Under the robot's tool flange, two stacked plates carry slotted beams, and I need a small bracket that ties all three together at their common outer face. We use 2,400 a year.

Heights are from the joint between the plates, in mm. The upper plate reaches 20 up and has an M6 thread in its top, 10 in from the edge. The lower plate reaches 15 down, with an M6 thread in its edge at 7.5 down. The beam, 30 high, hangs right below; its slot, with an M6 nut in it, is centred at 30 down. All three faces are flush.

On the same face sits a round plate of radius 30. Its centre is 48 to one side of your screws, left or right, and 52 down. One bracket may have to bear 800 N downward.

A hook does this best. If the bracket only lay against the face, the 800 N would hang on the friction of one M6 screw at the plates. With a leg over the upper plate it bears on metal there. At the beam, one M6 screw in the slot still has to hold it.

That shape is an angle, so I saw it from extruded 6063-T6, 70 by 25 by 5, and drill it. At 2,400 a year a sawn length needs no tool of its own. The long leg runs from the top of the upper plate down to the beam's underside, and the short one reaches 20 over the plate.

The width is 36. That is as much as the round plate allows, since the lower corner passes it by 0.8. At a screw hole (36 − 7) × 5 = 145 mm² is left, and 800 N makes under 6 MPa of plain tension. Bending at the hook's corner counts for more. Even if the short leg bears only at its screw, 12.5 from the middle of the long leg, 800 × 12.5 = 10,000 N mm on 36 × 5² / 6 = 150 mm³ makes 67 MPa. 6063-T6 yields at about 170 MPa, so 5 thick is enough.

The three holes are 7 mm for M6, so small errors between plates and beam don't matter. Tumbling takes the saw's burrs off before coating.

The part in FreeCAD (millimetres):

```python
"""Beam bracket. It hooks over the upper plate and reaches down to a beam. Heights run along y, from the joint between the plates; z = 0 lies on the plates' outer face, and z points away from them."""

import FreeCAD as App
import Part
from FreeCAD import Vector

UP = Vector(0, 0, 1)
LEFT = Vector(0, 1, 0)

ADAPTER = (310, 340, 15)
PROFILE = 30
TOP_PLATE_T = 20
BEAM_BRACKET = (36, 70, 25, 5)

width, height, reach, t = BEAM_BRACKET


def drill(at, out, d, depth):
    """The cutter for a hole with its mouth at at; out is the way out of the metal."""
    return Part.makeCylinder(d / 2, depth, at - out * depth, out)


BRACKET_SCREWS = [(0, -ADAPTER[2] / 2), (0, -ADAPTER[2] - PROFILE / 2)]  # (x, y) from the joint between the plates: into the lower plate, and into the beam's slot
BRACKET_TOP_SCREW = Vector(0, TOP_PLATE_T + t, -10)
BEAM_BRACKET_SECTION = [(TOP_PLATE_T + t - down, t - back) for down, back in ((0, 0), (height, 0), (height, t), (t, t), (t, reach), (0, reach))]
BEAM_BRACKET_HOLES = [drill(Vector(x, y, t), UP, 7, t) for x, y in BRACKET_SCREWS] + [drill(BRACKET_TOP_SCREW, LEFT, 7, t)]

points = [Vector(-width / 2, y, z) for y, z in BEAM_BRACKET_SECTION]
section = Part.Face(Part.makePolygon(points + points[:1]))
part = section.extrude(Vector(width, 0, 0))

result = part.cut(BEAM_BRACKET_HOLES)
Part.show(result)
```
